- A removable cover for the battery opening in a robot's side. It comes off only for service, and one person should manage it with one tool.
- The cover lies in a recess 332 × 232 mm, with 6 mm corners and 2 mm deep. Datum: its centre.
- The recess's floor is a frame with a clear opening of 300 × 200. It has eight M4 nuts: at x = −158, 0 and 158 for y = ±108, and at x = ±158 for y = 0.
- A soft gasket lies on the frame. It is 1.5 mm thick free, and seals at 1.0.
- Rain, road spray and hose water; visible, in the body's colour.
- It must not stand out more than 5 mm, screw heads included.
- 100 a year.

The frame already gives the recess, the nuts and the gasket's seat, so the cover can be a flat plate: 2 mm 5052, laser-cut and painted.

It measures 330 × 230 mm with 6 mm corners. That leaves 1 mm all round, enough for paint and for the scatter of a welded frame. On the squeezed gasket its face stands 1 mm proud, and low-headed screws add about 2 more.

All eight nuts are used. Without the middle ones the long edge would span 316 mm instead of 158. Bending grows with the fourth power of the span, so it would lift off the gasket sixteen times as far, and the gasket has only 0.5 mm of squeeze to lose.

The holes are 4.5 mm, so every screw finds its nut, and lie 7 mm from the edge. The outer edges are broken by 0.25 mm, because paint thins on a sharp corner and the cover is handled. A hose test should confirm the seal.

CAD program (build123d, mm):

```python
"""Door."""

from math import ceil
from build123d import *

ON_FLOOR = (Align.CENTER, Align.CENTER, Align.MIN)
X, Y, Z = Vector(1, 0, 0), Vector(0, 1, 0), Vector(0, 0, 1)
CLEAR = {3: 3.4, 4: 4.5, 5: 5.5, 6: 6.6, 8: 9, 10: 11}  # ISO 273 clearance holes
SKIN = 2
EDGE_BREAK = 0.25  # brushed off both corners of a panel's free edges before it is coated
SILL_FLANGE = 28
DOOR = (300, 200)
HATCH_LEDGE = 16
HATCH_GAP = 1
HATCH_SCREW_PITCH = 170


def at(point, z_dir=Z, x_dir=None):
    """A place whose z axis points along z_dir."""
    z_dir = Vector(z_dir).normalized()
    if x_dir is None:
        x_dir = Y if abs(z_dir.X) > 0.999 else X - z_dir * z_dir.X
    return Plane(origin=point, x_dir=x_dir, z_dir=z_dir).location


def rod(d, length, start=(0, 0, 0), along=Z, mode=Mode.ADD):
    with Locations(at(start, along)):
        Cylinder(d / 2, length, align=ON_FLOOR, mode=mode)


def hole(d, depth, mouth=(0, 0, 0), along=-Z):
    rod(d, depth, mouth, along, Mode.SUBTRACT)


def through(d, point, along=Z, reach=12):
    """A hole that reaches so far to both sides of a point."""
    hole(d, 2 * reach, Vector(point) - Vector(along).normalized() * reach, along)


def hatch_outline(clear, margin, place=Pos()):
    with BuildSketch(place) as sketch:
        RectangleRounded(clear[0] + 2 * margin, clear[1] + 2 * margin, 6)
    return sketch.sketch


def hatch_screws(clear):
    xs, ys = ([side * (k / spans - 0.5) for k in range(spans + 1)] for side in (c + HATCH_LEDGE for c in clear) for spans in [ceil(side / HATCH_SCREW_PITCH)])
    return [(x, y) for x in xs for y in ys if x in (xs[0], xs[-1]) or y in (ys[0], ys[-1])]


def hatch_cover(clear):
    with BuildPart() as cover:
        extrude(hatch_outline(clear, HATCH_LEDGE - HATCH_GAP), amount=SKIN)
        for x, y in hatch_screws(clear):
            through(CLEAR[4], (x, y, 0))
    return cover.part


def cut_door():
    return hatch_cover(DOOR)


panel = cut_door()
skin = ()
t = SKIN

facets = [Wire.make_polygon(facet) for facet in skin]
free = lambda edge: edge.length > SILL_FLANGE and not edge.is_closed and sum(facet.distance_to(edge @ 0.5) < 2 * t for facet in facets) < 2
crosswise = lambda edge: abs(edge.length - t) < 0.001
with BuildPart() as part:
    add(panel)
    cuts = part.faces().filter_by(lambda face: face.area < t * face.outer_wire().length / 2 and any(map(crosswise, face.edges())))
    chamfer([edge for face in cuts for edge in face.edges() if free(edge)], EDGE_BREAK)

result = part.part
```
